A tilting camera on a racing quadcopter needs a cover that closes its case and holds its circuit board. Distances run backward from the tilt axis, where the lens axis crosses it.

- Case: 25 mm square, rim at 3.3 mm.
- Board: rear face at 2.9 mm, to be clamped at four screws ±8.7 mm from the lens axis. Screws are 1.7 mm, with 3.2 mm countersunk heads.
- A socket on the board, 6.6 x 3.2 mm and 3 mm deep, sits 7 mm above the lens axis. Its plug must go in from behind.
- Supports stand 14 mm to each side.
- Tilted up 40 degrees, the camera must stop on two fixed 2.5 mm pins. Their centres are then 4.98 mm below the lens axis and 4.18 mm back; their tips end 13.1 mm from the centre.
- Another circuit board's edge lies 5.5 mm back and 5.6 to 6.6 mm below the tilt axis, with the camera level.
- 2,000 a year.

Below the axis only 5.5 mm is free behind it, so the cover is a flat ABS plate 1.4 mm thick, from 3.6 to 5.0 mm back. The screw heads are countersunk into it and add no depth.

Four posts, 0.7 mm high, reach the board round its screws. The plate stays 0.3 mm off the case's rim, so the screws press the board and not the rim.

A lug on each side makes the tilt stop. The lugs are 27.6 mm over their ends, which leaves 0.2 mm to each support and laps 0.7 mm over the pins. Their lower edges lie 3.73 mm below the lens axis: the pin's centre at 4.98 less its 1.25 mm radius.

A 7.4 x 4 mm window clears the socket by 0.4 mm all round. The part is moulded flat and parts at its inner face, so it needs no slides.

The part in OpenSCAD (millimetres):

```openscad
// Camera back.
// Its posts clamp the camera board in the case, and its side lugs meet the fixed pins at full tilt.
// The origin is on the tilt axis; z runs forward along the lens, so distances backward are negative, and y runs up.

$fn = 96;
eps = 0.01;

SIDES = [-1, 1];
M25 = 2.5;
POST_IN = 14;
STOP_ARM = 6.5;  // from the tilt axis to the centre of the pins that end the tilt
TILT_MAX = 40;
CASE_W = 25;
CASE_R = 2;
BOSS_HALF = round((STOP_ARM * cos(TILT_MAX) - M25 / 2) * 100) / 100;
CASE_SCREW_AT = 8.7;
CASE_SCREW_HEAD = 3.2;
CASE_BOSS_D = 3.8;
CCD_Z = -2.9;
BACK_Z = -5;
BACK_T = 1.4;
BACK_HOLE = 1.9;
BACK_WINDOW = [7.4, 4];
CAMERA_SOCKET_Y = 7;
CASE_SCREWS = [for (x = SIDES, y = SIDES) [x * CASE_SCREW_AT, y * CASE_SCREW_AT]];

module rounded_rectangle(size, r) {
    offset(r = r)
        square([size[0] - 2 * r, size[1] - 2 * r], center = true);
}

module countersunk_hole() {
    sink = (CASE_SCREW_HEAD - BACK_HOLE) / 2;
    translate([0, 0, -eps]) {
        cylinder(d = BACK_HOLE, h = CCD_Z - BACK_Z + 2 * eps);
        cylinder(r1 = CASE_SCREW_HEAD / 2 + eps, r2 = BACK_HOLE / 2, h = sink + eps);
    }
}

module camera_back() {
    inner = BACK_Z + BACK_T;
    difference() {
        union() {
            translate([0, 0, BACK_Z])
                linear_extrude(BACK_T)
                    difference() {
                        union() {
                            rounded_rectangle([CASE_W, CASE_W], CASE_R);
                            square([2 * POST_IN - 0.4, 2 * BOSS_HALF], center = true);
                        }
                        translate([0, CAMERA_SOCKET_Y])
                            rounded_rectangle(BACK_WINDOW, 0.5);
                    }
            for (p = CASE_SCREWS)
                translate([p[0], p[1], inner - eps])
                    cylinder(d = CASE_BOSS_D, h = CCD_Z - inner + eps);
        }
        for (p = CASE_SCREWS)
            translate([p[0], p[1], BACK_Z])
                countersunk_hole();
    }
}

camera_back();
```
